Main frame of a motor cooling fan; 20,000 a year. Heights are from the wheel's underside, angles from one M6 screw.

- Spindle motor: flat face at 99, register recess 173 mm, 8 deep, four M6 on a 195 mm circle. Room for 2 mm O-ring cord.
- Inlet ring: clamped by the same screws at 73. Air enters sideways between it and the frame.
- Two bearings, 26 × 8 mm, undersides at 36.5 and 88.1. Cap at 99: four M4 on a 48 mm circle.
- Stator: bore 32 mm, fitted from below, top at 66. Torque 0.4 N m. Above it, coil ends 41 to 63 mm across reach 81.5; on them leads reach 84.3, or 85.7 where laced at −90°, and a protector at 48° reaches 86.5.
- Turning rotor cup: bore 92.1 mm, rim at 79; hinder oil mist there. The cage's end ring inside it, 68.4 to 89 mm across, reaches 76.
- Cable: grommets for 6.5 × 12 mm slots in a 2.5 mm wall, at radii 32.5 and 69.5, −125°.
- M4 points: earth at radius 35, −76°; cable clips at 52.6, −116°, and 72, −170° (underneath).
- Foundry: A380 only.

The bearing seats, the stator's seat and the spigot share one axis, so I make one piece: a pressure die casting in A380, with the fits machined afterwards. One tube takes the bearings inside and the stator outside. The stator seat is 32.05 mm over 15 mm of length, after a 31.9 mm pilot, and ends at a shoulder at 66. A lip with a 23 mm bore carries the lower bearing. Between the bearing seats the bore opens to 26.4 mm, so only the seats need a fine cut.

The floor is 2.5 mm, as the grommets ask, and eight ribs stiffen it. Four posts, 11 mm at the tip and 12 mm at the root, reach down to the ring and leave the sides open to the air. A 90 mm skirt reaches 2 mm into the cup's rim with 1 mm of clearance. Walls are drafted and the seats carry at least 0.5 mm of stock; the draft adds to it, up to 1.8 mm a side at the lower bearing. The spigot has a groove 1.5 mm deep, which squeezes the cord by a quarter.

The part in build123d (millimetres):

```python
"""Bracket."""

from math import radians, tan
from build123d import *

POSTS, BOLT_CIRCLE, BOLT_HOLE = 4, 195, 6.6  # ISO 273 clearance for the spindle motor's M6 screws
DISC_D, DISC_Z, DISC_TOP, DISC_EDGE = 180, 95, 99, 1.5
WALL, DRAFT, TUBE_DRAFT, STOCK, ROOT = 2.5, 3, 1.2, 0.5, 1
FLOOR_Z, PARTING_Z = DISC_Z + WALL, DISC_TOP + STOCK
POST_Z, POST_D, POST_ROOT_D = 73, 11, 12
EAR, NUB_W, NUB_R = ((101, 4.5), (87, 20.5)), 4, 106
POST_CORE = 6.2
SPIGOT_D, SPIGOT_TOP, SPIGOT_CHAMFER, GROOVE_W = 173, 104.5, 0.4, 2.65
GROOVE_D, DISH_D = 170, 165  # the groove's depth squeezes a 2 mm O-ring cord by 25%
RIBS, RIB_T, RIB_START, RIB_TOP, RIB_ROOT = 8, 2.4, 38, 103, 0.6
SKIRT_D, SKIRT_Z, GUSSETS, GUSSET_Z, GUSSET_PHASE = 90, 77, 4, 85, 30
TUBE_D, TUBE_Z, TUBE_TOP, LIP_T, LIP_BORE = 35, 34.5, 99, 2, 23
BORE_RELIEF_D = 26.4  # between the bearing seats
BOSS_D = 9
BOSS_Z = 90
SCREW_D = 4
CAP_CIRCLE = 48
CAP_SCREWS = 4
STATOR_FIT = 0.05
RAMP = 1  # length of the tapers that lead onto seats
STATOR_BORE = 32
STATOR_PILOT_D, STATOR_SEAT_Z = 31.9, 51  # the stator grips the tube well above the lower bearing
STACK_Z, STACK_H = 41, 25  # underside and height of the stator's core
STACK_TOP = STACK_Z + STACK_H
BEARING_D = 26
BEARING_W = 8
HOUSING_D = BEARING_D + 0.01
WAVE_ROOM = 2.9
BEARINGS_Z = (TUBE_Z + LIP_T, TUBE_TOP - WAVE_ROOM - BEARING_W)
SPACER_Z = BEARINGS_Z[0] + BEARING_W
WAIST_Z = (SPACER_Z + 1, BEARINGS_Z[1] - 1)  # where the seats of shaft and tube end
LEAD_ANGLE = -125
GROMMETS_R = (32.5, 69.5)
GROMMET_HOLE = 6.5
GROMMET_RUN = 5.5  # oval, for the lead crosses the floor at a slant
CLAMP_R = 52
CLAMP_Z = FLOOR_Z + 0.2
CLAMP_REACH = 8
RIM_CLAMP_R, RIM_CLAMP_ANGLE = 72, -170  # a second clamp, under the disc, keeps the lead off the rotor and out of the inlet
EARTH_R, EARTH_ANGLE, EARTH_TURN = 35, -76, -100  # far enough from the clamp to give the earth wire slack
LEAD_LINE = Rot(Z=LEAD_ANGLE)
GROMMET_PLACES = [LEAD_LINE * Pos(r, 0, DISC_Z) for r in GROMMETS_R]
CLAMP_BOSSES = [LEAD_LINE * Pos(CLAMP_R, CLAMP_REACH, CLAMP_Z), Rot(Z=RIM_CLAMP_ANGLE) * Pos(RIM_CLAMP_R, 0, CLAMP_Z)]
EARTH_PLACE = Rot(Z=EARTH_ANGLE) * Pos(EARTH_R, 0, TUBE_TOP) * Rot(Z=EARTH_TURN)
CAP_PLACES = [Pos(Z=TUBE_TOP) * place for place in PolarLocations(CAP_CIRCLE / 2, CAP_SCREWS)]
SCREW_PLACES = [*CAP_PLACES, EARTH_PLACE, *CLAMP_BOSSES]
UP = (Align.CENTER, Align.CENTER, Align.MIN)


def lean(height, angle=DRAFT):
    return height * tan(radians(angle))


def cast_slab(outline):
    """As thick as the bracket's disc with its stock, drafted, and rounded below."""
    with BuildPart() as slab:
        with BuildSketch(Plane.XY.offset(DISC_TOP)):
            add(outline)
        extrude(amount=DISC_Z - DISC_TOP)
        draft(slab.faces() - slab.faces().filter_by(Plane.XY), Plane.XY.offset(DISC_TOP), -DRAFT)
        fillet(slab.edges().group_by(Axis.Z)[0], DISC_EDGE)
        extrude(slab.faces().sort_by(Axis.Z)[-1], STOCK)
    return slab.part


def bracket_casting():
    """The bracket as it leaves the die, with stock on the tube, the bosses, the flange and the spigot."""
    top, end, rim, step = TUBE_TOP + STOCK, TUBE_Z - STOCK, SPIGOT_TOP + STOCK, STACK_TOP - STOCK
    bore, seat, spigot = BEARING_D / 2 - STOCK, STATOR_BORE / 2 + STOCK, SPIGOT_D / 2 + STOCK
    skirt, flare, post = SKIRT_D / 2, lean(DISC_Z - SKIRT_Z, 2), BOLT_CIRCLE / 2
    with BuildSketch() as disc:
        Circle(DISC_D / 2)
        with PolarLocations(0, POSTS):
            Polygon(*EAR, *[(x, -y) for x, y in reversed(EAR)], align=None)
    with BuildSketch() as tip:
        SlotOverall(2 * NUB_W, NUB_W)
    nub = cast_slab(tip.sketch)
    with BuildPart() as casting:
        # Disc, with an ear and a nub at each post
        add(cast_slab(disc.sketch))
        with Locations((0, 0, POST_Z)), PolarLocations(post, POSTS):
            Cone(POST_D / 2, POST_ROOT_D / 2, PARTING_Z - POST_Z, rotation=(0, 0, 180), align=UP)
        with PolarLocations(NUB_R - NUB_W, POSTS):
            add(nub)
        with Locations((0, 0, POST_Z)), PolarLocations(post, POSTS):
            Cone(POST_CORE / 2, POST_CORE / 2 - lean(PARTING_Z - POST_Z, 2), PARTING_Z - POST_Z, align=UP, mode=Mode.SUBTRACT)
        # Dish with the spigot's wall, the bearing tube, and the skirt that runs inside the rotor cup
        Hole(GROOVE_D / 2)
        with BuildSketch(Plane.XZ) as section:
            Polygon((bore, top), (bore - lean(top - end, TUBE_DRAFT), end), (seat, end),
                    (seat + lean(step - end, 1), step), (TUBE_D / 2, step), (TUBE_D / 2 + lean(DISC_Z - step, 1), DISC_Z),
                    (skirt - 2 - flare, DISC_Z), (skirt - 2, SKIRT_Z), (skirt, SKIRT_Z), (skirt + flare, DISC_Z),
                    (spigot + lean(rim - DISC_Z), DISC_Z), (spigot, rim),
                    (DISH_D / 2 + lean(rim - FLOOR_Z, 4), rim), (DISH_D / 2, FLOOR_Z),
                    (seat + lean(top - FLOOR_Z), FLOOR_Z), (seat, top), align=None)
            fillet([v for v in section.vertices() if DISC_Z - 1 < v.Y < DISC_TOP and v.X < spigot], ROOT)
        revolve()
        # Ribs in the dish, gussets inside the skirt, screw bosses, slots for the grommets
        with BuildSketch(Plane.XY.offset(FLOOR_Z)), PolarLocations(RIB_START, RIBS):
            Rectangle(DISH_D / 2 + 1.5 - RIB_START, RIB_T, align=(Align.MIN, Align.CENTER))
        extrude(amount=RIB_TOP - FLOOR_Z, taper=DRAFT)
        fillet(casting.edges(Select.NEW), RIB_ROOT)
        with BuildSketch(Plane.XY.offset(DISC_Z)), PolarLocations(seat, GUSSETS, GUSSET_PHASE):
            Rectangle(skirt - seat, RIB_T + 0.6, align=(Align.MIN, Align.CENTER))
        extrude(amount=GUSSET_Z - DISC_Z, taper=DRAFT)
        for x, y, face in (place.position for place in SCREW_PLACES):
            for z in (face + STOCK, BOSS_Z):
                with BuildSketch(Pos(x, y, DISC_Z + 1)):
                    Circle(BOSS_D / 2)
                extrude(amount=z - DISC_Z - 1, taper=DRAFT)
        with BuildSketch(*[place * Pos(Z=WALL) for place in GROMMET_PLACES]):
            SlotCenterToCenter(GROMMET_RUN, GROMMET_HOLE + lean(WALL, 2 * DRAFT))
        extrude(amount=-WALL, taper=2 * DRAFT, mode=Mode.SUBTRACT)
    return casting.part


with BuildPart() as bracket:
    add(bracket_casting())
    with BuildSketch(Plane.XZ):
        # Stator seat and its pilot, both bearing seats with their lip and relief, and the face for the cap
        seat, pilot, clear = (STATOR_BORE + STATOR_FIT) / 2, STATOR_PILOT_D / 2, TUBE_D / 2 + 1
        bore, relief, lip = HOUSING_D / 2, BORE_RELIEF_D / 2, LIP_BORE / 2
        Polygon((0, 0), (clear, 0), (clear, STACK_TOP), (seat, STACK_TOP), (seat, STATOR_SEAT_Z), (pilot, STATOR_SEAT_Z - RAMP),
                (pilot, TUBE_Z + 1), (pilot - 0.5, TUBE_Z), (lip, TUBE_Z), (lip, BEARINGS_Z[0]), (bore, BEARINGS_Z[0]),
                (bore, WAIST_Z[0]), (relief, WAIST_Z[0] + RAMP), (relief, WAIST_Z[1] - RAMP), (bore, WAIST_Z[1]),
                (bore, TUBE_TOP - 0.5), (bore + 0.3, TUBE_TOP), (clear, TUBE_TOP), (clear, SPIGOT_TOP), (0, SPIGOT_TOP), align=None)
        # Seating face of flange and ears, spigot and groove
        spigot, root, clear = SPIGOT_D / 2, GROOVE_D / 2, NUB_R + 1
        Polygon((root, DISC_TOP), (clear, DISC_TOP), (clear, SPIGOT_TOP + 1), (DISH_D / 2, SPIGOT_TOP + 1),
                (DISH_D / 2, SPIGOT_TOP), (spigot - SPIGOT_CHAMFER, SPIGOT_TOP), (spigot, SPIGOT_TOP - SPIGOT_CHAMFER),
                (spigot, DISC_TOP + GROOVE_W), (root, DISC_TOP + GROOVE_W), align=None)
    revolve(mode=Mode.SUBTRACT)
    with PolarLocations(BOLT_CIRCLE / 2, POSTS):
        Hole(BOLT_HOLE / 2)
    with Locations(SCREW_PLACES):
        Cylinder(BOSS_D / 2 + STOCK, 2 * STOCK, align=UP, mode=Mode.SUBTRACT)
        Hole(SCREW_D / 2)

result = bracket.part
```
